Under each hull of a small catamaran hangs a ducted thruster. When the boat is put down on a slipway, something ahead of the duct must touch first and carry the stern. That is this part; two are made a year.

Datum: underside of the keel, distances forward from the transom's top edge. The transom leans, and its foot at the keel lies at 12 mm.

- Keel: flat ASA, 113 mm wide. Inside, a frame stands across it from 240 to 243 mm.
- The thruster's bracket ends at 230 mm. Its duct lies aft of 142 mm and reaches 109.5 mm below the keel.
- Depth available: 130 mm below the keel.
- Load at the foot: 120 N standing, 360 N upward when set down hard, 60 N sideways when dragged.
- Water flows aft past it to the propeller.
- Weed, sand, salt water and sun. No holes may be made in the keel.

It has to be deeper than the duct, so the heel lies 118 mm below the keel, 8.5 mm lower. The heel runs from 232 to 276 mm. Its aft end lies under the frame, which takes much of the landing load.

I print it solid in ASA, standing on its flange. It then bonds to the ASA keel without a screw. The flange is 160 x 52 mm and 4 mm thick, wide enough to spread the sideways pull over the adhesive.

The fin has round edges and tapers from 130 x 16 mm at the flange to 44 x 12 mm at the heel. Its leading edge slopes back by about 100 mm, so weed slides down and off, and the thin section disturbs the propeller's water less. At the root, 60 N x 114 mm on about 5,300 mm³ gives 1.3 MPa, which is low even across printed layers. A 6 mm fillet joins fin and flange.

The part in FreeCAD (millimetres):

```python
"""Skeg. A raked fin ahead of the thruster, whose heel lies under the first frame and lower than the duct. Its flange is bonded to the keel at z = 0, and its aft end, y = 0, lies 232 mm forward of the transom's top edge."""

import FreeCAD as App
import Part
from FreeCAD import Vector

KEEL_Z = 118
SKEG_FLANGE = (52, 160, 4)
SKEG_ROOT = (16, 130)
SKEG_HEEL = (12, 44)
SKEG_FILLET = 6


def slot(thick, chord, y, z):
    """A round-ended outline along y, centred on (0, y, z), anticlockwise from above."""
    r = thick / 2
    y0, y1 = y - chord / 2 + r, y + chord / 2 - r
    a, b = Vector(-r, y1, z), Vector(-r, y0, z)
    c, d = Vector(r, y0, z), Vector(r, y1, z)
    return Part.Wire([
        Part.LineSegment(a, b).toShape(),
        Part.Arc(b, Vector(0, y0 - r, z), c).toShape(),
        Part.LineSegment(c, d).toShape(),
        Part.Arc(d, Vector(0, y1 + r, z), a).toShape(),
    ])


w, length, t = SKEG_FLANGE
fin = Part.makeLoft([
    slot(*SKEG_ROOT, length / 2, -t),
    slot(*SKEG_HEEL, SKEG_HEEL[1] / 2, -KEEL_Z),
], True)
flange = Part.Face(slot(w, length, length / 2, 0)).extrude(Vector(0, 0, -t))
skeg = flange.fuse(fin)

# where the fin meets the flange, starting with the straight edge at -x
root = [e for e in skeg.Edges
        if all(abs(v.Z + t) < 0.001 and abs(v.X) < w / 4 for v in e.Vertexes)]
root.sort(key=lambda e: e.CenterOfMass.x)
skeg = skeg.makeFillet(SKEG_FILLET, root)

# around the heel
heel = [e for e in skeg.Edges if all(abs(v.Z + KEEL_Z) < 0.001 for v in e.Vertexes)]
skeg = skeg.makeFillet(2, heel)

result = skeg
Part.show(result)
```
